Between two sealed 5 × 11 × 5 mm ball bearings in a robot's wheel, something must carry an M5 nut's clamp force from one inner ring to the other. The rings are 6.9 mm in outside diameter and their facing ends are 8.5 mm apart. A ground shaft of 4.995 mm, its tip chamfered to 4.2 mm, is pushed through after this part is already in place. Around it is a fixed bore of 9.4 mm, and a fixed wave washer with an 8.6 mm hole lies within 0.5 mm of one bearing. The part turns with the shaft and must touch neither. 100,000 a year.

The length sets how the inner rings are clamped, so the part is turned from 6061-T6 bar and faced to 8.5 mm. Its ends are 6.8 mm noses, 1.5 mm long, which bear on the inner rings only and pass clear through the wave washer.

Between the noses the body swells to 8.8 mm. Before the shaft arrives it can drop only 0.3 mm in the 9.4 mm bore, so the shaft's chamfered tip still finds the hole. Once on the shaft it runs clear all round.

The bore is 5.1 mm with 0.3 mm chamfers. Each end then bears on π/4 × (6.8² − 5.7²) = 10.8 mm², which carries about 2.6 kN at a yield of 240 MPa. That is too little for a fully tightened M5 nut: the 5.5 N·m usual for class 8.8 gives 5.5 / (0.2 × 0.005) = 5.5 kN and would crush the ends. The nut must be tightened to 1.5 N·m only, which gives about 1.5 kN, or 2.5 kN if the thread runs so easily that the factor falls from 0.2 to 0.12.

The model, in CadQuery:

```python
"""Bearing spacer."""

import cadquery as cq

LEAD_IN = 0.3
SHEET, SHEETS = 0.5, 16
STACK = SHEET * SHEETS
STACK_Z = -11
STACK_BACK_Z = STACK_Z - STACK
BEARING_W = 5
RECESS_Z = -1.5
FRONT_BEARING_Z = RECESS_Z - BEARING_W
TUBE_END_Z = STACK_BACK_Z - 1
REAR_BEARING_Z = TUBE_END_Z + BEARING_W  # its front face
COLLAR_D = 6.8
SPACER_L = FRONT_BEARING_Z - REAR_BEARING_Z
SPACER_D, SPACER_BORE, SPACER_NOSE = 8.8, 5.1, 1.5


def spacer_corners():
    """The spacer's outside: its noses bear on the inner rings, its belly keeps it near the middle of the fixed bore until the shaft is in."""
    belly = SPACER_NOSE + (SPACER_D - COLLAR_D) / 2
    return [(COLLAR_D / 2, SPACER_L), (COLLAR_D / 2, SPACER_L - SPACER_NOSE), (SPACER_D / 2, SPACER_L - belly), (SPACER_D / 2, belly), (COLLAR_D / 2, SPACER_NOSE), (COLLAR_D / 2, 0)]


bore = SPACER_BORE / 2
spacer = (
    cq.Workplane("XZ")
    .polyline(spacer_corners() + [(bore + LEAD_IN, 0), (bore, LEAD_IN), (bore, SPACER_L - LEAD_IN), (bore + LEAD_IN, SPACER_L)])
    .close()
    .revolve(360, (0, 0), (0, 1))
)

result = spacer
```
